The motor shaft drives a separate encoder shaft, and the link between them is yours. The encoder resolves 17 bits, about 10 seconds of arc, so there may be no lost motion when the direction changes.

Both shaft ends are 12 mm in diameter and face each other 3 mm apart. Each has a slot across it, 4 mm wide and 5 mm deep; the two slots stand at right angles. Allow for 0.1 mm of sideways offset and 0.1 mm of axial growth. The encoder's bearings need only a few mN m to turn.

Speed is up to 3,000 rpm, the temperature about 80 °C, and nobody will grease it. The encoder is lowered onto the coupling from behind. 4,000 a year.

Two crossed tongues, each sliding in one slot, take up the offset. A plain tongue needs clearance to slide, and that would be lost motion, so each tongue is sprung.

A 1 mm slit divides the tongue into a rigid half and a leaf 0.8 mm thick. A bead on the leaf stands 0.15 mm beyond the slot's wall when free. Fitted, it presses the rigid flank to the other wall with 3 × 2,400 × 0.5 × 0.15 / 4.5³ = about 6 N. That is ample for a few mN m and still lets the tongue slide.

The middle disc is 2.3 mm thick, so 0.35 mm stays free toward each shaft for heat growth. The tongues are 5 mm high with 0.3 mm lead-ins, as the encoder is lowered on.

PPSU stands 80 °C, but it is no bearing plastic and wears fast when it slides dry. At 0.1 mm of offset each tongue slides 0.4 mm a turn, which is 72 m an hour at 3,000 rpm. Once bead and flank have together worn by 0.15 mm, nothing presses any more and the lost motion is back. Unfilled PEEK wears more slowly and also stands 80 °C, but in this shape it would not last either. The leaves then press with 3 × 3,800 × 0.5 × 0.15 / 4.5³ = about 9 N, and at a usual dry wear of 7 × 10⁻⁶ mm³ per N m the bead's 5.7 mm² lose 9 × 72 × 7 × 10⁻⁶ / 5.7 = 0.0008 mm an hour. Half the press is gone in some 130 hours.

So the part must be made of bearing-grade PEEK, filled with carbon fibre, graphite and PTFE, and its leaves thinned to 0.4 mm by widening the slit to 1.4 mm. They then press with 3 × 5,900 × 0.064 × 0.15 / 4.5³ = about 1.9 N, which at half the tongue's width, 5.6 mm, holds about 11 mN m. At 2 × 10⁻⁶ mm³ per N m the bead loses 1.9 × 72 × 2 × 10⁻⁶ / 5.7 = 0.00005 mm an hour. Half the press is then left after some 2,000 hours at full speed and full offset, and still holds 5 mN m. The part is cut from rod and its tongues are milled. How much force the leaves keep when warm, and how fast the beads wear, has to be tested.

The part in CadQuery (millimetres):

```python
"""Coupling. The leaves are drawn free: their beads stand into the slots' walls."""

import cadquery as cq

TAIL_D = 12
TONGUE_W = 4
TONGUE_H = 5
TONGUE_LEAD_IN = 0.3
COUPLING_T = 2.3
TONGUE_SLIT, LEAF_T, BEAD_L, BEAD_PRESS = 1, 0.8, 0.8, 0.15

TONGUE_FLANK, TONGUE_BEAD, LEAF_BACK = -TONGUE_W / 2, TONGUE_W / 2 + BEAD_PRESS, TONGUE_SLIT + LEAF_T

tongue = [(TONGUE_FLANK, 0), (TONGUE_FLANK, TONGUE_H - TONGUE_LEAD_IN), (TONGUE_FLANK + TONGUE_LEAD_IN, TONGUE_H), (0, TONGUE_H), (0, 0)]
leaf = [(TONGUE_SLIT, 0), (TONGUE_SLIT, TONGUE_H), (TONGUE_BEAD - TONGUE_LEAD_IN, TONGUE_H), (TONGUE_BEAD, TONGUE_H - TONGUE_LEAD_IN),
        (TONGUE_BEAD, TONGUE_H - BEAD_L), (LEAF_BACK, TONGUE_H - BEAD_L), (LEAF_BACK, 0)]

cross = cq.Workplane("XY").circle(TAIL_D / 2).extrude(COUPLING_T)
for section in (tongue, leaf):
    lower = cq.Workplane("YZ").polyline([(-y, -z) for y, z in section]).close().extrude(TAIL_D, both=True)
    upper = cq.Workplane("XZ").polyline([(-x, COUPLING_T + z) for x, z in section]).close().extrude(TAIL_D, both=True)
    cross = cross.union(lower).union(upper)
cross = cross.intersect(cq.Workplane("XY").cylinder(2 * TAIL_D, TAIL_D / 2))

result = cross
```
